A worm gear motor with a hollow output shaft turns the chuck of a welding positioner through a chain, and this shaft carries its 27.5 N m to the small sprocket at up to 22.5 rpm, in both directions. The hollow shaft has an 18 mm bore, 78 mm long, with a 6 mm keyway; measured back from its rear end, the sprocket, with a 20 mm bore and a 6 mm keyway, sits from 15.5 to 43.5 mm, and the chain runs at 40.9 mm and pulls 1.1 kN across the shaft. The sprocket must be brought in line with its partner by up to 1 mm of shims in front of it, a guard leaves 67 mm free behind the hollow shaft, and 600 are wanted each year.

Two bores of different size and a gap between them give the shaft its form: a 17.98 mm journal for the gear motor, a 19.98 mm seat for the sprocket and a 24 mm collar between. The collar is 14.5 mm long, so 1 mm is left for shims.

The chain hangs outside the gear motor, and bends the shaft most where the journal meets the collar: 1,130 N x 40.9 mm / 571 mm³ = 81 MPa, and about 90 where the keyway begins. C45 bar takes that with ease, and it is turned.

The sprocket's key is 22 mm long and is pressed with 2,750 N / (16 x 2.5) = 69 MPa. The gear motor's key is 63 mm long. Both keyways lie on the same side, so they are milled in one set-up.

Each end has an M6 thread for a screw and washer. The shaft stops 1 mm short of the hollow shaft's end and 2 mm short of the sprocket's, so the washers clamp those parts and not the shaft.

The part in build123d (millimetres):

```python
"""Drive shaft. The collar's rear face lies on z = 0; shims on it bring the sprockets in line.

z runs forward, and the hollow shaft's rear end lies at z = 14.5.
"""

from build123d import *

SHIM_ROOM = 1
HEAD_REAR = -60
WALL_T = 20
SPROCKET_X = -86
SPROCKET_L = 28
SMALL_BORE = 20
SMALL_KEY = (6, 6, 22, 3.5, 2.8)
LONG_KEY = (6, 6, 63, 3.5, 2.8)
SHAFT_D, SHAFT_COLLAR, SHAFT_PLAY, SHAFT_M, SHAFT_TAP, SHAFT_DRILL = 18, 24, 0.02, 6, 14, 17
REDUCER_W = 73
REDUCER_HUB = 78
PITCH = {3: 0.5, 4: 0.7, 5: 0.8, 6: 1, 8: 1.25, 10: 1.5}
TAP_DEPTH, DRILL_DEPTH = 12, 15  # defaults of tapped(), not used here: the shaft's M6 holes are 14 and 17 deep
REDUCER_X = HEAD_REAR + WALL_T
REAR_BEARING_X = SPROCKET_X + SPROCKET_L
HOLLOW_X, COLLAR_X = REDUCER_X - (REDUCER_HUB - REDUCER_W) / 2, REAR_BEARING_X + SHIM_ROOM
COLLAR_L = HOLLOW_X - COLLAR_X
SHAFT_KEYS = [(SMALL_KEY, SMALL_BORE, -SPROCKET_L / 2 + 1), (LONG_KEY, SHAFT_D, COLLAR_L + REDUCER_HUB / 2)]  # key, diameter, middle
SHAFT_ENDS = 1 - SPROCKET_L, COLLAR_L + REDUCER_HUB - 1
SEAT_R = (SMALL_BORE - SHAFT_PLAY) / 2
JOURNAL_R = (SHAFT_D - SHAFT_PLAY) / 2
SHAFT_SEAT = [(SEAT_R - 0.5, SHAFT_ENDS[0]), (SEAT_R, SHAFT_ENDS[0] + 0.5), (SEAT_R, 0), (SHAFT_COLLAR / 2, 0)]
SHAFT_JOURNAL = [(JOURNAL_R - 0.5, SHAFT_ENDS[1]), (JOURNAL_R, SHAFT_ENDS[1] - 0.5), (JOURNAL_R, COLLAR_L), (SHAFT_COLLAR / 2, COLLAR_L), (SHAFT_COLLAR / 2, 0)]


def turned(*profile):
    with BuildPart() as body:
        with BuildSketch(Plane.XZ):
            Polygon(*profile, align=None)
        revolve(axis=Axis.Z)
    return body.part


def tapped(m, depth=TAP_DEPTH, drilled=DRILL_DEPTH):
    """The room of a blind tapped hole, down from z = 0."""
    core = (m - PITCH[m]) / 2
    return turned((0, 0), (m / 2, 0), (m / 2, -depth), (core, -depth), (core, -drilled), (0, -drilled - 0.6 * core))


def make_key(width, height, length):
    with BuildPart() as key:
        with BuildSketch(Plane.YZ):
            SlotOverall(length, width, rotation=90)
        extrude(amount=height)
    return key.part


def keyed(key, diameter):
    """A key in its keyway, on the +x side of a shaft."""
    return Pos(diameter / 2 - key[3]) * make_key(*key[:3])


rear, end = SHAFT_ENDS
with BuildPart() as shaft:
    add(turned((0, rear), *SHAFT_SEAT, *SHAFT_JOURNAL[-2::-1], (0, end)))
    with Locations(Pos(0, 0, end), Pos(0, 0, rear) * Rot(180, 0, 0)):
        add(tapped(SHAFT_M, SHAFT_TAP, SHAFT_DRILL), mode=Mode.SUBTRACT)
    for key, diameter, z in SHAFT_KEYS:
        with Locations((0, 0, z)):
            add(keyed(key, diameter), mode=Mode.SUBTRACT)

result = shaft.part
```
